- Joins a robotic mower's chassis to its upper body and carrying handle, on the left. 10,000 a year.
- Datum: x forward from the rear axle, y left from the middle, z up from the lawn, in mm.
- Below: three level chassis pads at (100, 138, 188), (223, 193, 145) and (376, 148, 132). Screws come up through them.
- The lower edge follows the chassis's shoulder: (100, 156, 168), (174, 212, 132), (290, 203, 122), (352, 198, 116), (402, 139, 114).
- Above: the top shell's edge runs in x, z from (55, 320) to (322, 290), then down to (432, 148).
- Inside: a steel angle with its outer face at y = 82, screwed on from inside at x, z (67, 301), (84, 299) and (291, 275).
- Behind: the handle's end face, in x, z from (55, 320) to (51, 287), in y from 84 to 109.
- Under the front tip: the front axle's housing, a round pod 75 across on a level axis at z = 107.5, in x, y from (426, 71) to (470, 146). Stay clear of it.
- Load: half the lift, 92.5 N upward at x = -80, arriving through the angle.
- Keep y under 218. Sun, rain, knocks. The mower is near its weight limit.

The frame must carry a lift from the steel angle to three feet and weigh little. Glass-filled nylon is stiff and resists creep at the screws, and at 10,000 a year a mould pays.

The skin is 3 mm thick and follows the chassis and shell edges. Four closed windows and one open to the rear take out material between the load paths. Their bevelled sides turn the remaining bars into channels, which are much stiffer than flat strips of the same weight.

The mould opens sideways. The bevels therefore act as draft, and the three bosses for the angle lie along the pull, with their tips at y = 82. The three feet stand upright, across the pull, and need one slide from below. All six bosses are 8.5 mm across at the tip, with 3.3 mm pilots for 4.2 mm thread-forming screws.

The model, in CadQuery:

```python
"""Left frame."""

from math import cos, radians, sqrt, tan
import cadquery as cq

WALL = 3
RIB_DRAFT = 0.6
BOSS = 8.5
PILOT = 3.3
FRAME_SCREWS = [(100, 138, 188), (223, 193, 145), (376, 148, 132)]  # x, y, height of the frame's foot
TILT, BODY_Z = 6.5, 326  # the body falls toward the nose
FRAME_IN = 83
MAIN_FACET = (211, 187, 151, -0.16, -0.73)
REAR_FACET = (211, 187, 151, 0.24, -0.87)
FRONT_FACET = (195, 350, 137, -1.22, -0.92)
ARM_FACET = (109, 55, 0, 0.14, 0)
TOP_FACET = (84, 0, BODY_Z, -0.34, -2.98)
EDGE_FACET = (102, 0, BODY_Z - 6, -0.07, -0.77)
FRAME_EDGE = [(55.6, 319.6, 0), (322, 289.3, 45), (431, 147.5, 0), (423, 143.5, 0), (411, 127, 0), (401, 118, 0), (350, 118.6, 0), (178, 134.6, 20), (100, 172, 0), (51, 195, 0), (51, 279, 0)]
FRAME_BAND = [(30, 121, 0), (106, 160.5, 30), (174, 212, 30), (352.3, 198.6, 25), (450, 83.5, 0), (450, 40, 0), (30, 40, 0)]
WINDOWS = [  # per corner: x, z and radius of the bevel's outer rim, then x, z, radius and depth of its inner rim
    [(92, 300, 0.8, 122, 293.5, 1.5, 5), (160, 294.6, 0, 162, 289.8, 0, 5), (310, 281.5, 1.2, 282, 278, 1.5, 6), (228, 260, 70, 222, 264, 55, 6)],
    [(250, 258, 4, 266, 253, 2, 6), (318, 277, 10, 321, 268, 6, 6), (404, 159, 2.5, 384, 172, 2, 5), (337, 193, 0, 336, 198.5, 0, 6), (294, 216, 25, 299, 220, 20, 6)],
    [(114, 203, 7, 131, 201, 6, 6), (223, 260, 30, 225, 252, 24, 6), (286, 211, 8, 268, 213, 5, 6), (196, 154.5, 16, 194, 163, 7, 6)],
    [(222, 156, 4, 248, 156.5, 3, 6), (294, 208, 6, 296, 193, 3, 6), (340, 181, 0, 340, 171, 0, 6), (396, 146, 2.5, 374, 151, 2, 5), (348, 143, 0, 345, 148, 0, 5)],
    [(182, 265, 3, 160, 259, 13, 9), (52, 180, 1, 36, 180, 1, 12), (10, 200, 1, 14, 202, 1, 10), (20, 297, 1, 22, 292, 1, 16)],
]
BRACE_Y = 82
BRACE_SCREWS, BRACE_SCREW_Z = (69, 87, 295), -17.5


def lean(height, draft):
    return abs(height) * tan(radians(draft))


def corners(points):
    return zip([points[-1], *points[:-1]], points, [*points[1:], points[0]])


def inset(points, by):
    """The outline moved inward, with its radii following."""
    hand = 1 if sum(a[0] * p[1] - p[0] * a[1] for a, p, _ in corners(points)) > 0 else -1
    moved = []
    for a, p, b in corners(points):
        before, after = (cq.Vector(t[0] - s[0], t[1] - s[1]).normalized() for s, t in ((a, p), (p, b)))
        shift = (before + after) * (hand * by / (1 + before.dot(after)))
        convex = 1 if before.cross(after).z * hand > 0 else -1
        r = p[2]
        moved.append((p[0] - shift.y, p[1] + shift.x, max(r - convex * by, 0.3) if r else 0))
    return moved


def half_turn(a, p, b):
    return (p - a).getAngle(b - p) / 2


def blends(points):
    """How far the arc of each corner reaches along its two sides."""
    flat = [cq.Vector(x, y) for x, y, _ in points]
    return [r * tan(half_turn(*turn)) for (_, _, r), turn in zip(points, corners(flat))]


def sides(ring):
    """The lines and corner arcs of a closed ring of (corner, blend length)."""
    bends = []
    for (a, _), (p, blend), (b, _) in corners(ring):
        back, ahead = (a - p).normalized(), (b - p).normalized()
        middle = p + (back + ahead).normalized() * (blend * tan(half_turn(a, p, b) / 2)) if blend else None
        bends.append((p + back * blend, middle, p + ahead * blend))
    edges = []
    for _, (start, middle, end), following in corners(bends):
        if middle is not None:
            edges.append(cq.Edge.makeThreePointArc(start, middle, end))
        edges.append(cq.Edge.makeLine(end, following[0]))
    return edges


def outline(points, height, plane="XY"):
    """A closed wire of lines and corner arcs."""
    plane = cq.Plane.named(plane)
    places = [plane.toWorldCoords((x, y, height)) for x, y, _ in points]
    return cq.Wire.assembleEdges(sides(list(zip(places, blends(points)))))


def post(place, direction, height, d, draft):
    """Round, d across at its place, narrowing along the direction by the draft."""
    cone = cq.Solid.makeCone(d / 2, d / 2 - lean(height, draft), height, cq.Vector(*place), cq.Vector(*direction))
    return cq.Workplane(obj=cone)


def cage(rings):
    """A solid through rings of (corner, blend length), straight from ring to ring."""
    faces = [cq.Face.makeFromWires(cq.Wire.assembleEdges(sides(ring))) for ring in (rings[0], rings[-1])]
    for lower, upper in zip(rings, rings[1:]):
        for first, second in zip(sides(lower), sides(upper)):
            a, b, c, d = first.startPoint(), first.endPoint(), second.endPoint(), second.startPoint()
            flat = abs((b - a).cross(d - a).normalized().dot(c - a)) < 1e-7
            if first.geomType() == "LINE" and flat:
                faces.append(cq.Face.makeFromWires(cq.Wire.makePolygon([a, b, c, d], close=True)))
            else:
                faces.append(cq.Face.makeRuledSurface(first, second))
    return cq.Workplane(obj=cq.Solid.makeSolid(cq.Shell.makeShell(faces)))


BODY = cq.Location((0, 0, BODY_Z), (0, 1, 0), TILT)


def facet_at(facet, x, z, depth=0):
    half, x0, z0, along, up = facet
    return half + along * (x - x0) + up * (z - z0) - depth * sqrt(1 + along**2 + up**2)


def frame_at(x, z, depth=0):
    """How far the right frame stands out at x and z."""
    rear = max(facet_at(f, x, z, depth) for f in (REAR_FACET, ARM_FACET))
    return min(rear, *[facet_at(f, x, z, depth) for f in (MAIN_FACET, FRONT_FACET, TOP_FACET, EDGE_FACET)])


def outside_of(facet, depth):
    """A large block that lies on the facet."""
    _, x, z, along, up = facet
    plane = cq.Plane((x, -facet_at(facet, x, z, depth), z), (1, -along, 0), (-along, -1, -up))
    return cq.Workplane(plane).rect(2000, 2000).extrude(1000)


def window(rims, depth):
    """The funnel that cuts a bevelled window; with depth, the back of its bevel."""
    mouth = [cq.Vector(x, -frame_at(x, z), z) for x, z, *_ in rims]
    throat = [cq.Vector(x, -frame_at(x, z, deep), z) for *_, x, z, _, deep in rims]
    opening = [rim[3:6] for rim in rims]

    def behind(points, others, way):
        """Each corner, moved by depth behind the two bevels that meet in it."""
        moved = []
        for (a, p, b), q in zip(corners(points), others):
            before, after = (((q - p) * way).cross(edge).normalized() for edge in (p - a, b - p))
            moved.append(p + (before + after) * (depth / (1 + before.dot(after))))
        return moved

    def with_blends(points, flat):
        return list(zip(points, blends(flat)))

    def level(points, y):
        return [(cq.Vector(p.x, y, p.z), blend) for p, blend in points]

    # Behind the window's edge the bevel's wall ends in a blunt land
    land = inset(opening, 0.5)
    land = with_blends([cq.Vector(x, p.y + 0.8 * depth, z) for p, (x, z, _) in zip(throat, land)], land)
    mouth, throat = behind(mouth, throat, -1), behind(throat, mouth, 1)
    flare = with_blends([p + (p - q) * 0.5 for p, q in zip(mouth, throat)], [rim[:3] for rim in rims])
    middle = sum(throat, cq.Vector()) * (1 / len(throat))
    throat = with_blends(throat, opening)
    if depth:
        back = [(p + (middle - p) * 0.6 + cq.Vector(0, 1, 0), blend * 0.4) for p, blend in land]
        return cage([level(flare, -260), flare, throat, land, back, level(back, -65)])
    return cage([level(flare, -260), flare, throat, level([(p + (p - middle) * 0.06, blend * 1.06) for p, blend in throat], -60)])


def frame_body(depth=0):
    """All that lies under the frame's skin, or under the surface that is depth inside it."""
    edge = outline(inset([(x, -y, r) for x, y, r in FRAME_BAND], depth), 90)
    body = cq.Workplane(obj=cq.Solid.extrudeLinear(edge, [], cq.Vector(0, 0, 250)))
    for facet in (MAIN_FACET, FRONT_FACET, TOP_FACET, EDGE_FACET):
        body = body.cut(outside_of(facet, depth))
    hollow = cq.Workplane("XY", origin=(0, -260, 80)).box(300, 230, 270, centered=False)
    for facet in (REAR_FACET, ARM_FACET):
        hollow = hollow.intersect(outside_of(facet, depth))
    body = body.cut(hollow)
    for rims in WINDOWS:
        body = body.cut(window(rims, depth))
    return body


def brace_screws():
    return [(BODY * cq.Location((x, 0, BRACE_SCREW_Z))).toTuple()[0] for x in BRACE_SCREWS]


def make_right_frame():
    inside, room = frame_body(WALL / 2), frame_body(WALL)
    edge = cq.Solid.makeLoft(
        [
            outline(FRAME_EDGE, FRAME_IN, "XZ"),
            outline(inset(FRAME_EDGE, lean(230 - FRAME_IN, RIB_DRAFT)), 230, "XZ"),
        ],
        True,
    )
    part = frame_body().intersect(cq.Workplane(obj=edge)).cut(room)
    # Bosses for the steel brace and for the screws from under the chassis
    screws = [((x, -BRACE_Y, z), (0, -1, 0), 125 - BRACE_Y) for x, _, z in brace_screws()]
    screws += [((x, -y, z), (0, 0, 1), 34) for x, y, z in FRAME_SCREWS]
    for screw in screws:
        part = part.union(post(*screw, BOSS, -RIB_DRAFT).intersect(inside))
    for screw in screws:
        part = part.cut(post(*screw, PILOT, 0.55).intersect(room))
    return part


result = make_right_frame().mirror("XZ")
```
